Two coated magnets in a water-cooled sputter cathode need their backs joined magnetically and their places fixed. Their coats must never rub on the housing.

- Ring magnet: 40 mm outside, 32 mm bore. Centre magnet: 16 mm across, 1.3 T at most. They are magnetised along the axis, in opposite directions, and hold on by their own pull, with their backs in one plane.
- Housing bore: 42.3 mm. Keep the ring magnet 0.5 mm or more off it.
- A flat plate lies behind. Room from that plate to the magnets' backs: 5 mm.
- Water passes through at two opposite points, 12 mm from the axis, at 3 l/min.
- Two M3 screws pass at 90° to these, also 12 mm from the axis.
- It stands in cooling water all its life.
- Quantity: 200 a year.

The piece must carry flux and live in water, which leads to a magnetic stainless, 430. It is turned from bar, drilled, tumbled and passivated.

The 5 mm disc fills the room. All the centre magnet's flux crosses a ring of 2π × 8 × 5 = 251 mm² at its edge. Even at 1.3 T over the magnet's 201 mm² that is 1.04 T, below the steel's saturation near 1.5 T.

A land 1 mm high centres both magnets: 31.6 mm outside for the ring's bore, and a 16.4 mm recess for the centre one. With the disc at 42 mm and all play to one side, the ring magnet still stands 0.8 mm off the housing. The rims are chamfered 0.4 mm so that they do not cut the coats.

Water holes are 4.5 mm and screw holes 3.4 mm, both stock drills.

The part in CadQuery (millimetres):

```python
"""Yoke. The land's face is at z = 0, the magnets' backs lie at z = 1 and the flat plate behind at z = 6."""

import cadquery as cq

EDGE = 0.4
M3_CLEAR = 3.4
YOKE_D, YOKE_T, YOKE_LAND, LAND_D, POLE_SEAT = 42, 5, 1, 31.6, 16.4
CHANNEL_R = 12
WATER_D = 4.5

plate = (
    cq.Workplane("XY", origin=(0, 0, YOKE_LAND))
    .circle(YOKE_D / 2)
    .extrude(YOKE_T)
    .edges("%CIRCLE")
    .chamfer(EDGE)
)

# the land centres both magnets, and keeps the ring's coat 0.75 or more off the housing
land = (
    cq.Workplane("XY")
    .circle(LAND_D / 2)
    .circle(POLE_SEAT / 2)
    .extrude(YOKE_LAND)
    .faces("<Z")
    .edges()
    .chamfer(EDGE)
)

result = (
    plate.union(land)
    .faces(">Z")
    .workplane(origin=(0, 0, 0))
    .polarArray(CHANNEL_R, 0, 360, 2)
    .hole(WATER_D)
    .faces(">Z")
    .workplane(origin=(0, 0, 0))
    .polarArray(CHANNEL_R, 90, 360, 2)
    .hole(M3_CLEAR)
)
```
